- Job: on a robot's turret, stand over the hole where the cables come up through the first axis, shut it against dust and splashes, and carry the seal that grips the cables.
- Datum: the underside of a flat steel ring, 4 mm thick and 104 mm across, centred on the axis. The part stands in this ring, whose hole can be cut to suit.
- At the top: a soft plug seal for a 44 mm bore, 20 mm long, with a 50 mm collar that rests on the end.
- Cables and hoses: a bundle 29 mm across. They start to rise 297 mm below the datum.
- Motion: the turret turns 160° either way. The cables may twist by 360° a metre at most, and only between that start and the seal's underside.
- Load: the drag of the twisting cables, nothing more.
- 300 a year.

The twist sets the length. 160° at 360° a metre needs 444 mm of free cable. 297 mm of that lies below the ring, so the seal's underside must stand at least 147 mm above it, and with a 20 mm seal the tube must be at least 167 mm long. I make it 179.8 mm, which gives about 457 mm of free cable and 350° a metre.

The seal fixes the 44 mm bore. The bundle takes (29/44)² = 43% of it, so the cables have room to move as they twist. A 2 mm wall makes the outside 48 mm. That is thick enough to weld to the ring all round, and it gives the 50 mm collar a full edge to sit on.

It is drawn S235 tube, sawn to length with its edges broken, so that they don't cut the seal or the cables. It needs no machining. It is painted after welding.

The model, in CadQuery:

```python
"""Riser tube."""

import cadquery as cq

GASKET_GAP = 1.2
KERB_TOP = 364
RISER_D = 48
RISER_BORE = 44
RISER_TOP = 545
RISER_FOOT = KERB_TOP + GASKET_GAP

result = (
    cq.Workplane("XY")
    .circle(RISER_D / 2)
    .circle(RISER_BORE / 2)
    .extrude(RISER_TOP - RISER_FOOT)
)
```
